- Guard over the upper run of a saw band, between the two wheel housings. One person takes it off to change the band.
- Datum: x from the left housing's wall; y forward from the columns' axes; z from the floor plate under the band.
- Housing walls: x 0 and 1061.
- Floor plate: x 195 to 1046. From x 0 to 180 the floor is 8 mm lower, and in front of y -90 it is the top of a column's sleeve, at z -3.
- Band: from y -113, z 47, to y -78, z 67.
- Columns: their rear sides reach y -57.5; they pass through the moving frame.
- Box beam behind: its front face leans back 30° from its lower edge at y -137, z 108. M5 threads lie 36 mm up this face, at x 26, 326, 676 and 1031.
- Two cheek plates, x 180 to 195 and 1046 to 1061, cross under the band. Their tops rise forward at 30°, through z 48 at y -66.
- Hands touch its edges. Coolant mist.
- 300 a year.

The floor plate closes the underside and the housings both ends; the cover adds a top and a front. It is one piece of 1.5 mm DC01, laser-cut, folded twice and painted.

A 34 mm flange lies on the beam's leaning face and takes four M5 screws; with these out, the band is open from above. From there the sheet runs level over the band and then drops in front of it.

The front wall has little room. Its inner side stands at y -66, 12 mm from the band, and its outer side 7 mm from the columns. It ends 2 mm above the floor plate and 5 mm above the sleeve at the left, and the cover stops 2 mm short of each housing wall, so no finger gets in there and nothing rubs.

Where the cheeks pass, the front is notched up to z 52, about 3 mm over their sloping tops. The long edges, the short ends and the notches are broken by 0.4 mm on both corners, because fingers close round them whenever the band is changed. With only the long edges' outer corners broken, the hand would still meet sharp inner corners, ends and notches. Of the sheet's 1.5 mm, 0.7 mm stays flat between the two chamfers. They are made on the flat blank, before it is folded.

The part in OpenSCAD (millimetres):

```openscad
// Run cover. Closes the band's upper run in front and above; it is unscrewed to change the band.
// Drawn in the machine's own axes: the brief's datum lies at x -476, y 0, z 1308.

$fn = 96;
eps = 0.01;

CLEAR_5 = 5.5;     // clearance hole for M5
EDGE_BREAK = 0.4;  // chamfer on the cut edges of plate and sheet that a hand meets
COLUMN_X = [-386, 469];
BAND_W = 41;
BAND_T = 1.3;
WHEEL_D = 520;
BAND_R = (WHEEL_D + BAND_T) / 2;
BAND_Y = 165;
TEETH_Z = 893;
BAND_Z = TEETH_Z + BAND_W / 2;
LEAN = 30;
BAND_PLANE = 105;

PLATE_T = 15;
FRAME_TOP = 465;
BEAM_W = 80;
BEAM_H = 140;
BEAM_LOW = FRAME_TOP - BEAM_H;
SLEEVE = 180;
SLEEVE_X = about(SLEEVE, COLUMN_X[0]);
LEFT_CHEEK_X = [SLEEVE_X[1], SLEEVE_X[1] + PLATE_T];
RIGHT_CHEEK_X = [570, 570 + PLATE_T];
GUIDE_BEAM_Z = [1300, 1490];
TIE_T = 8;  // the floor plate under the band
TIE_Z = [GUIDE_BEAM_Z[0], GUIDE_BEAM_Z[0] + TIE_T];
COVER_T = 1.5;
RUN_COVER_Y = -66;
RUN_COVER_HOLES = [for (x = [-450, -150, 200, 555]) [x, PLATE_T + BEAM_W + COVER_T, BEAM_LOW + 36]];

// The two ends of a size that is centred on middle.
function about(size, middle = 0) = [middle - size / 2, middle + size / 2];

// The y and z of a point in the leaning frame of the band.
function bow_yz(w, v) = [
    BAND_Y + (w - BAND_PLANE) * cos(LEAN) - (v + BAND_R) * sin(LEAN),
    BAND_Z + (w - BAND_PLANE) * sin(LEAN) + (v + BAND_R) * cos(LEAN)
];

function arc(centre, r, from, to, steps = 24) =
    [for (i = [0 : steps]) let (a = from + (to - from) * i / steps) centre + r * [cos(a), sin(a)]];

// Places children in the leaning frame of the band.
module bow() {
    translate([0, BAND_Y, BAND_Z])
        rotate([LEAN, 0, 0])
            translate([0, -BAND_PLANE, BAND_R])
                children();
}

module block(x, y, z) {
    translate([x[0], y[0], z[0]])
        cube([x[1] - x[0], y[1] - y[0], z[1] - z[0]]);
}

flange_w = PLATE_T + BEAM_W;
flange_v = BEAM_LOW + 50;
knee = bow_yz(flange_w, BEAM_LOW + 16);
low = TIE_Z[1] + 2;

// Centres of the two bends, each with an inside radius of one thickness
knee_bend = knee + 2 * COVER_T * [tan((90 - LEAN) / 2), 1];
front_bend = [RUN_COVER_Y - COVER_T, knee[1] - COVER_T];

// The folded sheet's outline in y and z, moved in by inset. Both corners of its two free edges are chamfered
function profile(inset = 0) =
    let (far = EDGE_BREAK + inset * tan(22.5))  // where a chamfer ends, from the sheet's full outline
    concat(
        [
            bow_yz(flange_w + far, flange_v - inset),
            bow_yz(flange_w + inset, flange_v - far)
        ],
        arc(knee_bend, 2 * COVER_T - inset, 180 + LEAN, 270),
        arc(front_bend, COVER_T + inset, 90, 0),
        [
            [RUN_COVER_Y + inset, low + far],
            [RUN_COVER_Y + far, low + inset],
            [RUN_COVER_Y + COVER_T - far, low + inset],
            [RUN_COVER_Y + COVER_T - inset, low + far]
        ],
        arc(front_bend, 2 * COVER_T - inset, 0, 90),
        arc(knee_bend, COVER_T + inset, 270, 180 + LEAN),
        [
            bow_yz(flange_w + COVER_T - inset, flange_v - far),
            bow_yz(flange_w + COVER_T - far, flange_v - inset)
        ]
    );

// The folded sheet between two values of x. Its outline draws in at both ends, which chamfers them
module sheet(x) {
    sections = [[x[0], EDGE_BREAK], [x[0] + EDGE_BREAK, 0], [x[1] - EDGE_BREAK, 0], [x[1], EDGE_BREAK]];
    n = len(profile());
    polyhedron(
        points = [for (s = sections) for (p = profile(s[1])) [s[0], p[0], p[1]]],
        faces = concat(
            [[for (i = [0 : n - 1]) i]],
            [for (k = [0 : 2]) for (i = [0 : n - 1]) let (j = (i + 1) % n)
                [(k + 1) * n + i, (k + 1) * n + j, k * n + j, k * n + i]],
            [[for (i = [1 : n]) 4 * n - i]]
        )
    );
}

// Cuts a notch in the front. It widens toward both faces of the sheet, which chamfers its edges
module notch(x, z) {
    block(x, about(10, RUN_COVER_Y), z);
    for (side = [-1, 1])
        hull()
            for (grow = [0, 2 * EDGE_BREAK])
                block(
                    [x[0] - grow, x[1] + grow],
                    about(eps, RUN_COVER_Y + COVER_T / 2 + side * (COVER_T / 2 - EDGE_BREAK + grow)),
                    [z[0], z[1] + grow]
                );
}

difference() {
    sheet([SLEEVE_X[0] + 2, RIGHT_CHEEK_X[1] - 2]);

    for (cheek = [LEFT_CHEEK_X, RIGHT_CHEEK_X])
        notch([cheek[0] - 2, cheek[1] + 2], [TIE_Z[1], 1360]);

    bow()
        for (h = RUN_COVER_HOLES)
            translate(h + [0, eps, 0])
                rotate([90, 0, 0])
                    cylinder(d = CLEAR_5, h = COVER_T + 2 * eps);
}
```
